Two carriages share one guide on a robot's bridge. This piece on the right one warns the left one before they meet.

- Datum: the right ram's axis, x to the right, and the underside of the right carriage's plate.
- The plate has two sunk holes for M4 screws from above, 28 mm apart, centred on x = −55.
- An inductive switch hangs 10 mm below the left carriage's plate, which is at the same height. Its centre is 55 mm to the right of the left ram, and its range is 5 mm.
- It must trip when the rams are 530 mm apart, and stay tripped down to 330 mm.
- In the lane there is 14 mm to each side of the centre, and 30 mm below the plates.
- The carriages can close at 2 m/s.
- 30 a year.

When the rams are 530 mm apart, the switch stands at x = −475, so the flag must reach 420 mm from its screws. It is a long arm with a short head.

The arm's top lies 13 mm below the plate, which leaves 3 mm under the switch. As the carriages close further, the arm slides on beneath it and keeps it tripped.

A section of 12 x 12 mm sags only 0.1 mm over its 400 mm, and leaves 8 mm to each side of the lane. The head is 40 mm long and 25 mm deep, enough for two blind M4 threads of 10 mm.

Cutting the outline from 12 mm S235 plate by laser gives arm and head in one piece. Only the two threads are left to make, in a jig.

The model, in build123d:

```python
"""Approach flag. x = 0 is midway between its screws, at x = -55 from the right ram's axis; y points up, with y = 0 on the plate's underside, and z runs across the lane."""

from typing import NamedTuple
from build123d import *

UP = (0, 0, 1)
FRONT = (0, -1, 0)


class Guide(NamedTuple):
    """A ball guide to ISO 12090-1, and the seat that it lies on."""
    rail_width: float
    rail_height: float
    screw: int
    sink: float
    block_width: float
    height: float
    gap: float
    block_length: float
    body_length: float
    block_holes: tuple
    block_thread: float
    seat_width: float
    seat_height: float
    shoulder: float


PITCH = {4: 0.7, 5: 0.8, 6: 1.0, 8: 1.25, 10: 1.5, 12: 1.75, 16: 2.0}
CORE = {4: 3.3, 5: 4.2, 6: 5.0, 8: 6.8, 10: 8.5, 12: 10.2, 16: 14.0}
CLEARANCE = {4: 4.5, 5: 5.5, 6: 6.6, 8: 9.0, 10: 11.0, 12: 13.5, 16: 18.0}
COUNTERBORE = {4: 8, 5: 10, 6: 11, 8: 15}
FINE_PITCH = 1.5
SIZE_20 = Guide(20, 17.5, 5, 8.5, 44, 30, 4.6, 77.5, 50.5, (36, 32), 6, 24, 8, 3)
STROKE = 50
SWITCH = (40, 20, 10)
SWITCH_SCREWS = 28
SWITCH_GAP = 3
Y_LEAD = 75
FLAG_LEAD = 2 * Y_LEAD  # both carriages may be closing at full speed
DOG_WIDTH = 12
SLIDE_Z = SIZE_20.seat_height + SIZE_20.height
Y_SWITCHES = 110
DEAD_PITCH = 330  # of the two rams at the dead stop, where lift chain, hose and sensor box are still clear of the other carriage
LEAST_PITCH = DEAD_PITCH + STROKE
Y_DOG_TOP = SLIDE_Z - SWITCH[2] - SWITCH_GAP
FLAG_DEPTH = 12


class Holes(NamedTuple):
    """Like holes: where their mouths lie, and which way and how deep they go."""
    kind: str
    size: float
    at: list
    into: tuple
    depth: float
    blind: bool = False
    sink: float = 0
    fine: bool = False

    @property
    def pitch(self):
        return FINE_PITCH if self.fine else PITCH[self.size]

    @property
    def core(self):
        return self.size - FINE_PITCH if self.fine else CORE[self.size]

    @property
    def diameter(self):
        return CLEARANCE[self.size] if self.kind in ("clear", "sunk") else self.size

    @property
    def drill_depth(self):
        return self.depth + (3 * self.pitch if self.blind and self.kind == "tapped" else 0)


def pair(pitch, middle=0):
    return (middle - pitch / 2, middle + pitch / 2)


def grid(xs, ys, zs):
    xs, ys, zs = (v if isinstance(v, (list, tuple)) else [v] for v in (xs, ys, zs))
    return [(x, y, z) for x in xs for y in ys for z in zs]


def drill(holes):
    """Hole features, in the part that is being built."""
    for h in holes.values():
        with Locations(*[Plane(p, z_dir=-Vector(h.into)) for p in h.at]):
            if h.kind == "sunk":
                CounterBoreHole(h.diameter / 2, COUNTERBORE[h.size] / 2, h.sink, h.depth)
            else:
                Hole(h.diameter / 2, h.depth)
            if h.drill_depth > h.depth:
                Hole(h.core / 2, h.drill_depth)


def plate(profile, thickness, holes=None):
    """A flat piece on z = 0."""
    with BuildPart() as piece:
        extrude(profile, thickness, dir=UP)
        drill(holes or {})
    return piece.part


def polygon(*corners):
    with BuildSketch() as profile:
        with BuildLine():
            Polyline(*corners, close=True)
        make_face()
    return profile.sketch


FLAG_HOLES = {"slide plate": Holes("tapped", 4, grid(pair(SWITCH_SCREWS), 0, DOG_WIDTH / 2), FRONT, 10, blind=True)}

half, step = SWITCH[0] / 2, Y_DOG_TOP - SLIDE_Z
tip = Y_SWITCHES - LEAST_PITCH - FLAG_LEAD
profile = polygon((half, 0), (-half, 0), (-half, step), (tip, step), (tip, step - FLAG_DEPTH), (half, step - FLAG_DEPTH))

result = plate(profile, DOG_WIDTH, FLAG_HOLES)
```
